A robot's gripper is taken off for cleaning and must come back to the same centre. This part sits on the gripper and finds the centre of the wrist's flange.

- Wrist flange: ISO 9409-1-63-4-M6, with a 40 mm centre bore, 20 mm deep, and flat against the gripper.
- Gripper: an aluminium plate 12 mm thick, which can be bored at its centre to suit. Nothing may stand out below it.
- Four M6 screws on a 63 mm circle clamp the joint. One 6 mm dowel, 31.5 mm from the centre, keys its angle.
- If the screws slip, the wrist's 52 N m arrives as 1.65 kN sideways on dowel and centre.
- The joint is opened often, by hand, in a dusty hall.
- 40 a year.

Frequent hand fitting calls for a short, hard-wearing pilot that does not rust, so I turn it from 303 stainless.

The head is 39.96 mm across, 0.04 under the flange's bore, and 6 mm high. That is enough to centre the joint, and it comes free after a short lift. A 0.5 mm chamfer leads it in.

Below it a 16 mm stem is pressed into the plate, 0.04 mm over its hole. The stem is 11 mm long in a 12 mm plate, so it stays 1 mm inside the underside. Under 1.65 kN it presses on the aluminium with 1,650 / (16 x 11) = 9 MPa. The head's shoulder rests on the plate and keeps the pilot upright.

Stem and pilot are turned in the same chucking, since any offset between them would shift the gripper.

The model, in CadQuery:

```python
"""Tool pilot. Its stem is pressed into the gripper plate, whose top is z = 0."""

import cadquery as cq

SLIP = 0.04
TIGHT = 0.02  # the stem's radius is so much over that of its hole
LEAD_IN = 0.5
TOOL_BORE = 40
TOOL_PILOT_H, TOOL_PILOT_STEM = 6, (16, 11)

pilot, stem, deep = (TOOL_BORE - SLIP) / 2, TOOL_PILOT_STEM[0] / 2 + TIGHT, TOOL_PILOT_STEM[1]

shank = cq.Workplane("XY").circle(stem).extrude(-deep).faces("<Z").edges().chamfer(LEAD_IN)

result = (
    cq.Workplane("XY")
    .circle(pilot)
    .extrude(TOOL_PILOT_H)
    .edges("%CIRCLE")
    .chamfer(LEAD_IN)
    .union(shank)
)
```
